- A round ornament in the trim colour for the outer side of a toy robot's shin, one on each leg: 400,000 a year.
- Datum: a 3.1 mm hole in the white ABS shin, on the seam between its two halves. The hole's axis points outward and 12° up, nearly square to the surface there.
- The shin's wall is 1.5 mm. Its surface is nearly straight from top to bottom, and falls away about 2 mm at 10 mm to the front and back of the hole.
- A raised strip comes down the leg and ends 12 mm above the hole.
- It should read as a bold joint cover from across a room, must not turn, and has no sharp edges.
- Handled by children of 3 and over.

To be seen from a distance the disc is about 21 mm across and stands about 3.7 mm off the shin. Solid, it would sink in the mould, so it is a cup in trim-coloured ABS, injection moulded, with a 1.8 mm crown and a rim about 2 mm thick.

The rim's underside follows the shin with a 0.1 mm gap. Since the shin curves mainly from front to back, that saddle shape stops the disc from turning, and one round peg is enough. The peg is 3 mm thick and reaches some 2.8 mm past the surface, through the wall. Cement holds it.

The outer edge is rounded 2.5 mm for small hands. A ring groove 1.2 mm wide and 0.5 mm deep marks the centre. The side leans 4° so that the disc leaves the mould cleanly.

The part in CadQuery (millimetres):

```python
"""Shin disc. Its origin is the middle of the crown's outer face, on the hole's axis and 3.7 mm out from the shin; z points outward along that axis, and x down the leg.
SHIN and SHIN_DISC_AT are in the toy's own coordinates, where z is up."""

import math
import cadquery as cq

FRONT, BACK = -1, 1  # the two halves of a shell
SKIN_DRAFT = 1.5  # glossy skins at the seam
SEAT_GAP = 0.1  # under and round a trim piece
PEG_D = 3
SHIN = ((15.5, 30.5, 55.5, 30.5, 17.5, 17.5, 2.4, 2.4), (12.5, 34, 57.3, 34, 19.7, 19.7, 2.4, 2.4), (11.3, 41, 57.7, 41, 20.5, 20.5, 2.4, 2.4),
        (12.5, 52, 57, 52, 20, 20, 2.4, 2.4), (15, 61, 55.3, 61, 18.4, 18.4, 2.4, 2.4), (17.5, 67, 53.2, 67, 16.8, 16.8, 2.4, 2.4),
        (19.3, 69.5, 51.3, 69.5, 15.6, 15.6, 2.3, 2.3))
SHIN_DISC_AT, SHIN_DISC_TILT, SHIN_DISC_D = (60.6, 53), 12, 21


def sin(degrees):
    return math.sin(math.radians(degrees))


def cos(degrees):
    return math.cos(math.radians(degrees))


def tan(degrees):
    return math.tan(math.radians(degrees))


def even(rows, count=22):
    """Rows at even steps, on fair curves through the given ones."""
    steps = [math.hypot(math.dist(a[:2], b[:2]), math.dist(a[2:4], b[2:4]), b[4] - a[4]) for a, b in zip(rows, rows[1:])]
    rates = [[(v - u) / h for u, v in zip(a, b)] for a, b, h in zip(rows, rows[1:], steps)]
    inner = [[(p * g + q * h) / (g + h) for p, q in zip(a, b)] for a, b, h, g in zip(rates, rates[1:], steps, steps[1:])]
    slopes, out = [rates[0], *inner, rates[-1]], []
    for i in range(count):
        s, k = i * sum(steps) / (count - 1), 0
        while k < len(steps) - 1 and s > steps[k]:
            s, k = s - steps[k], k + 1
        t, h = s / steps[k], steps[k]
        out.append([(1 + 2 * t) * (1 - t) ** 2 * a + t * (1 - t) ** 2 * h * p + t * t * (3 - 2 * t) * b + t * t * (t - 1) * h * q
                    for a, b, p, q in zip(rows[k], rows[k + 1], slopes[k], slopes[k + 1])])
    return out


def seam_ends(rows, k, inset):
    """The two ends of row k on the seam, moved by inset into the body; the skin's flares there, and what the row loses at each side."""
    row, before, after = rows[k], rows[max(k - 1, 0)], rows[min(k + 1, len(rows) - 1)]
    a, b = cq.Vector(row[0], 0, row[1]), cq.Vector(row[2], 0, row[3])
    across = (b - a).normalized()
    along = cq.Vector(-across.z, 0, across.x)
    step_a, step_b = (cq.Vector(after[i] - before[i], 0, after[i + 1] - before[i + 1]) for i in (0, 2))
    run = (step_a + step_b).dot(along) / 2
    flares = [math.atan2(-step_a.dot(across), step_a.dot(along)), math.atan2(step_b.dot(across), step_b.dot(along)),
              math.atan2(after[4] - before[4], run), math.atan2(after[5] - before[5], run)]
    weights = [0.3 + math.tan(f) ** 2 for f in flares]
    shift = sum(w * math.sin(f) for w, f in zip(weights, flares)) / sum(weights)
    for end, moved in ((rows[0], 1), (rows[-1], -1)):  # rows near an end follow its face
        shift += (moved - shift) * max(0, 1 - (math.dist(row[:2], end[:2]) + math.dist(row[2:4], end[2:4])) / 16) ** 2
    less = [inset * (1 - shift * math.sin(f)) / math.cos(f) for f in flares]
    return a + across * less[0] + along * (shift * inset), b - across * less[1] + along * (shift * inset), flares, less


def cross_section(rows, k, inset):
    """The outline of row k, moved by inset into the body."""
    row, (a, b, flares, less) = rows[k], seam_ends(rows, k, inset)
    across = (b - a).normalized()
    middle, half, edges = (a + b) * 0.5, (b - a).Length / 2, []
    for way in (FRONT, BACK):
        depth = row[4] - less[2] if way == FRONT else row[5] - less[3]
        lean = tan(SKIN_DRAFT) * depth / max(min(math.cos(f) for f in flares[:2]), 0.4)
        crown = cq.Vector(0, way * depth, 0)
        points = []
        for angle in range(0, 181, 15):
            c, s, full = -cos(angle), abs(sin(angle)), row[6] if angle < 90 else row[7]
            r = (abs(c) ** full + s ** full) ** (-1 / full)
            points.append(middle + across * ((half - lean * r * s) * r * c) + crown * (r * s))
        tangents = [(across * lean + crown * end) * math.radians(15) for end in (1, -1)]
        edges.append(cq.Edge.makeSpline(points, tangents, parameters=[float(i) for i in range(len(points))], scale=False))
    return cq.Wire.assembleEdges(edges)


def skin(rows, inset=0):
    """A smooth solid through rows, lying inset under the surface."""
    laid = even(rows)
    return cq.Solid.makeLoft([cross_section(laid, k, inset) for k in range(len(laid))])


def post(d, start, end, draft):
    """A round post of diameter d at height start. It narrows by draft on the way down to end, or widens if that is negative."""
    end_r = d / 2 - (start - end) * tan(draft)
    return (
        cq.Workplane("XZ")
        .polyline([(0, start), (d / 2, start), (end_r, end), (0, end)])
        .close()
        .revolve(360, (0, 0), (0, 1))
    )


def aimed(at, tilt):
    """A frame on the seam at (x, z), whose z rises by tilt from the level."""
    return cq.Plane(origin=(at[0], 0, at[1]), xDir=(sin(tilt), 0, -cos(tilt)), normal=(cos(tilt), 0, sin(tilt)))


SHIN_DISC = aimed(SHIN_DISC_AT, SHIN_DISC_TILT)

shin = cq.Workplane(obj=skin(SHIN, -SEAT_GAP).moved(SHIN_DISC.location.inverse))
ring = cq.Workplane("XY").circle(5.4).circle(4.2).extrude(-0.5)  # ring round the centre
peg = cq.Workplane("XY", origin=(0, 0, -1)).circle(PEG_D / 2).extrude(-5.5)

disc = (
    post(SHIN_DISC_D - 0.6, 0, -9, -4)
    .faces(">Z").edges().fillet(2.5)
    .cut(ring)
    .cut(post(SHIN_DISC_D - 4.4, -1.8, -9, -8))
    .cut(shin)
    .union(peg)
)

result = disc
```
